Along a robot's forearm runs a link that keeps the wrist level. It joins two lugs, each with a fixed 30 mm pin. Datum: the link's middle plane.

- Pin centres: 1,310 mm apart.
- The lugs' faces lie 33 mm from the middle plane, on the left at the elbow end and on the right at the wrist end.
- Each end houses two taper roller bearings, 55 mm outside, with their cups 18 to 31 and 37 to 50 mm from the lug's face. A 52 × 7 mm seal sits on the lug's side, from 6 mm. A cap closes the far side at 62 mm: 60 mm spigot, four M6 on 74.
- Pull: 3.4 kN standing; it can reverse in hard braking.
- A suction hose is clipped to its left side, M8, 430 mm from the elbow end.
- The link hangs on the arm, so weight counts.
- 300 a year.

A straight bar between two bearing eyes suits a sand casting in A356-T6: light, with the eyes cored and their seats machined. Each eye is bored from its cap's side, so the two ends open in opposite directions.

The bar is 54 mm deep and 40 mm thick. Flutes on both sides leave a 14 mm web between 12 mm flanges, about 1,380 mm². The pull of 3.4 kN is then only 2.5 MPa.

Reversed load matters more, because a long bar can buckle sideways. With I ≈ 135,000 mm⁴ the buckling load is about 56 kN, 16 times the standing pull.

The flutes stop short of four M8 holes, which therefore sit in full thickness. One takes the hose clip, and all four hold the casting for machining. Eyes are 96 mm across, which leaves metal round the cap screws.

CAD program (CadQuery, mm):

```python
"""Top link."""

import math
import cadquery as cq

FOREARM = 1310
DRAFT = 1.5  # of sand castings
N7 = 0.03
BEARING, SEAL = (30, 55, 17, 13), (38, 52, 7)
MOUTH, CIRCLE, SCREWS = 60, 74, 4
PIVOT_GAP = 4
SEAL_LIP = 2
CUP_SPACER = 6
CAP_SPIGOT = 12
EYE = 96

# Heights along a pivot, from the face that its pin stands on.
seal = PIVOT_GAP + SEAL_LIP
back = seal + SEAL[2] + 1
spacer = back + BEARING[2]
cups = (spacer - BEARING[3], spacer + CUP_SPACER + BEARING[3])
face = cups[1] + CAP_SPIGOT

EYE_HALF = (face - PIVOT_GAP) / 2
LINK_BAR = (54, 20)  # deep, half thick
LINK_HOLES = [(110, 12), (430, -12), (800, -12), (1140, 12)]  # the second for the hose's clip; all four for the fixture

deep, half = LINK_BAR
flutes = [(0.125, 0.3), (0.355, 0.585), (0.635, 0.835)]

# The bar, widest at the parting
link = (
    cq.Workplane("XY", origin=(FOREARM / 2, 0, 0))
    .slot2D(FOREARM + deep, deep)
    .extrude(half, taper=DRAFT)
    .faces(">Z").edges().fillet(5)
    .mirror("XY", union=True)
)

for start, end in flutes:
    wide = deep - 24
    flute = (
        cq.Workplane("XY", origin=((start + end) / 2 * FOREARM, 0, -half - 1))
        .slot2D((end - start) * FOREARM + wide, wide)
        .extrude(half + 1 - 7, taper=8)
        .faces(">Z").edges().fillet(3)
    )
    link = link.cut(flute).cut(flute.mirror("XY"))

# A cast boss at each end, widest at the parting
lean = math.tan(math.radians(DRAFT))
r_end = EYE / 2 - lean * EYE_HALF
barrel = (
    cq.Workplane("XZ")
    .polyline([(0, -EYE_HALF), (r_end, -EYE_HALF), (EYE / 2, 0), (r_end, EYE_HALF), (0, EYE_HALF)])
    .close()
    .revolve(360, (0, 0, 0), (0, 1, 0))
)
for boss, x0, x1 in (
    (barrel.rotate((0, 0, 0), (0, 0, 1), 180), 35, 50),
    (barrel.translate((FOREARM, 0, 0)), FOREARM - 50, FOREARM - 35),
):
    link = link.union(boss)
    # Fillets the seam between boss and bar
    link = link.edges(cq.selectors.BoxSelector((x0, -30, -25), (x1, 30, 25))).fillet(8)

# Seats of a bearing eye, down from its mouth
step = CAP_SPIGOT + 0.5
r_mouth, r_cup, r_seal, r_lip = MOUTH / 2, (BEARING[1] - N7) / 2, SEAL[1] / 2, SEAL[1] / 2 - 3
cup_depth, seal_depth = face - cups[0], face - seal
seats = (
    cq.Workplane("XZ", origin=(0, 0, EYE_HALF))
    .polyline([
        (0, 0.2),
        (r_mouth + 1.2, 0.2),
        (r_mouth, -1),
        (r_mouth, -step),
        (r_cup + 0.5, -step),
        (r_cup, -step - 0.5),
        (r_cup, -cup_depth),
        (r_seal + 0.3, -cup_depth),
        (r_seal, -cup_depth - 0.3),
        (r_seal, -seal_depth),
        (r_lip, -seal_depth),
        (r_lip, -2 * EYE_HALF - 0.2),
        (0, -2 * EYE_HALF - 0.2),
    ])
    .close()
    .revolve(360, (0, 0, 0), (0, 1, 0))
)

# Tapped M6 holes for the cap screws
screw = (
    cq.Workplane("XZ")
    .polyline([(0, 0.5), (3, 0.5), (3, -14), (2.5, -14), (2.5, -16), (0, -17.5)])
    .close()
    .revolve(360, (0, 0, 0), (0, 1, 0))
    .val()
)
screws = (
    cq.Workplane("XY", origin=(0, 0, EYE_HALF))
    .polarArray(CIRCLE / 2, 180 / SCREWS, 360, SCREWS)
    .eachpoint(lambda loc: screw.moved(loc), True)
)

# The eyes open to opposite sides
for tool in (seats, screws):
    link = link.cut(tool)
    link = link.cut(tool.rotate((0, 0, 0), (1, 0, 0), 180).translate((FOREARM, 0, 0)))

# Tapped M8 holes through the bar
underside = cq.Workplane(cq.Plane((0, 0, -half), (1, 0, 0), (0, 0, -1)))
link = link.copyWorkplane(underside).pushPoints(LINK_HOLES).cboreHole(6.8, 8, 16)

result = link
```
